Two shafts carry the elbow of a large robot arm, one on each side. Each also takes the pull of a spring balancer at its outer end. Distances run outward from the arm's mid-plane.
- Lower arm: 70 mm bore from 52 to 108 mm.
- Upper arm's ear: 100 mm bore, through which the shaft is fitted from outside.
- Inner seal 80 × 100 × 10 at 112 to 122 mm.
- Tapered roller bearing 65 × 100 × 27, inner ring at 125 to 152 mm.
- Outer seal, 65 mm bore, at 158 to 166 mm.
- Balancer's bearing, 40 mm bore and 28 mm wide, centred at 280 mm; an end washer with an M12 screw holds it.
- Balancer's eye round that bearing: 260 to 300 mm, with only a 56 mm hole for the shaft from 260 to 266 mm.
- Loads, acting together: about 19 kN at the tapered bearing and 8.8 kN at the balancer.
- 4,000 a year.

The balancer decides the strength, because it pulls so far out. At the lower arm's face the moment is 8.8 kN × 172 mm + 19 kN × 30 mm = 2.1 kN m. On 70 mm that is 62 MPa, which is modest for quenched and tempered 42CrMo4.

I turn the shaft from bar and grind its fits. The root is 70.08 mm, a press fit over 54 mm. An 80 mm collar stops it against the arm, carries the inner seal and gives the tapered bearing its shoulder at 125 mm. It still passes through the 100 mm ear.

From there every step gets smaller: 65.03 mm for bearing and outer seal, 60, 48, then 39.96 mm. So each bearing goes on from outside. The last journal is 27.5 mm long, half a millimetre shorter than its bearing, so the washer clamps the ring and not the shaft.

The part in CadQuery (millimetres):

```python
"""Stub shaft."""

import math
import cadquery as cq

LEAD = 0.8
SLIP = 0.04
HEAVY = 0.08
SNUG = 0.03
PITCH = 1.75
DRILL_POINT = 140
ELBOW_BEARING_BORE = 65
EYE_BEARING_BORE, EYE_BEARING_WIDTH = 40, 28
COLLAR_SEAL_BORE, COLLAR_SEAL_WIDTH = 80, 10
BALANCER_OUT = 280
ARM_HEAD_HALF = 108
EAR_IN = 112
STUB_D = 70

JOURNAL = [(48, 9), (EYE_BEARING_BORE - SLIP, EYE_BEARING_WIDTH - 0.5)]
JOURNAL_START = BALANCER_OUT - EYE_BEARING_WIDTH / 2 - JOURNAL[0][1]
JOURNAL_END = BALANCER_OUT + EYE_BEARING_WIDTH / 2 - 0.5
ELBOW_SEAT = EAR_IN + COLLAR_SEAL_WIDTH + 3

# Collar, with the stub below it
shaft = (
    cq.Workplane("XY", origin=(0, 0, ARM_HEAD_HALF))
    .circle(COLLAR_SEAL_BORE / 2)
    .extrude(ELBOW_SEAT - ARM_HEAD_HALF)
    .edges("%CIRCLE")
    .chamfer(LEAD)
    .faces("<Z")
    .workplane()
    .circle((STUB_D + HEAVY) / 2)
    .extrude(54)
    .faces("<Z")
    .edges()
    .chamfer(LEAD)
)

# Turned steps (diameter, length) above the collar, each with a chamfer on its free corner
for d, length in [(ELBOW_BEARING_BORE + SNUG, 46), (60, JOURNAL_START - ELBOW_SEAT - 46), *JOURNAL]:
    shaft = (
        shaft.faces(">Z")
        .workplane()
        .circle(d / 2)
        .extrude(length)
        .faces(">Z")
        .edges()
        .chamfer(LEAD)
    )

# Tapped M12 hole in the journal's end; the core is drilled three pitches deeper than the thread
r, core = 12 / 2, (12 - PITCH) / 2
depth = 28
drilled = depth + 3 * PITCH
tapped = (
    cq.Workplane("XZ", origin=(0, 0, JOURNAL_END))
    .polyline([
        (0, 0),
        (r, 0),
        (r, -depth),
        (core, -depth),
        (core, -drilled),
        (0, -drilled - core / math.tan(math.radians(DRILL_POINT / 2))),
    ])
    .close()
    .revolve(360, (0, 0, 0), (0, 1, 0))
)

result = shaft.cut(tapped)
```
